Four posts hold a flight computer above the frame plate of a quadcopter. This is the post. Its datum is the top of the plate, on the axis of a dowel.

- The dowel is 3 mm across and stands 5 mm out of the plate.
- An M3 x 12 button head screw, head 5.7 mm across, sits 10.5 mm behind the dowel. It passes the 4 mm plate and needs 4 mm of thread beyond it.
- The computer's guard, 9 mm thick, rests on top, 16 mm above the plate. Its M3 screw comes down on the dowel's axis and reaches 4.8 mm into the post.
- A 2.5 mm wide cable tie goes round the post near its top.
- Load: 2.5 N up or down in flight, more in a crash.
- The workshop makes 20 a year.

The dowel places the post and one screw stops it turning, so a single ear is enough. The screw's length leaves 4 mm for the ear's thickness.

I print it in PETG, standing as fitted, with five perimeters so that it is solid round the threaded insert. The top is a 9 x 9 mm neck, as wide as the guard. It leaves 2.5 mm of wall round the 4 mm insert hole, and its 5 mm of straight height takes the cable tie. Below it the post widens to 12 x 11.5 mm at the plate. Its heel starts 7 mm behind the dowel and slopes inward, which leaves 1.5 mm beside the screw head.

The insert hole is 7 mm deep from above and the dowel hole, 3.2 mm wide, 6 mm from below. That leaves 3 mm of solid plastic between them.

The part in CadQuery (millimetres):

```python
"""Computer foot. A post for a guard. It stands on a dowel, and the screw through its ear toward +y clocks it."""

import cadquery as cq

LEAD_IN = 0.4
M3_CLOSE = 3.2
M3_CLEAR = 3.4
M3_INSERT = 4
M3_INSERT_L = 4
DOWEL_UP = 5
FOOT_H = 16
NECK, NECK_H, FOOT_W, FOOT_HEEL = 9, 5, 12, 7
EAR_Y, EAR_T = 10.5, 4


def lead_in_hole(body, face, d, depth):
    """A hole from the middle of the post's end face, with a chamfer at its mouth."""
    return (
        body.faces(face)
        .workplane(origin=(0, 0, 0))
        .cskHole(d, d + 2 * LEAD_IN, 90, depth)
    )


base = cq.Sketch().rect(FOOT_W, FOOT_HEEL + NECK / 2).vertices().fillet(1)
neck = cq.Sketch().rect(NECK, NECK).vertices().fillet(1)

foot = (
    cq.Workplane("XY")
    .placeSketch(
        base.moved(cq.Location(cq.Vector(0, (FOOT_HEEL - NECK / 2) / 2, 0))),
        neck.moved(cq.Location(cq.Vector(0, 0, FOOT_H - NECK_H))),
    )
    .loft()
)
foot = foot.union(
    cq.Workplane("XY", origin=(0, 0, FOOT_H - NECK_H)).placeSketch(neck).extrude(NECK_H)
)

ear = (
    cq.Workplane("XY")
    .moveTo(0, EAR_Y / 2)
    .slot2D(EAR_Y + NECK - 0.5, NECK - 0.5, 90)
    .moveTo(0, EAR_Y)
    .circle(M3_CLEAR / 2)
    .extrude(EAR_T)
)
foot = foot.union(ear)

foot = lead_in_hole(foot, ">Z", M3_INSERT, M3_INSERT_L + 3)
foot = lead_in_hole(foot, "<Z", M3_CLOSE, DOWEL_UP + 1)

result = foot
```
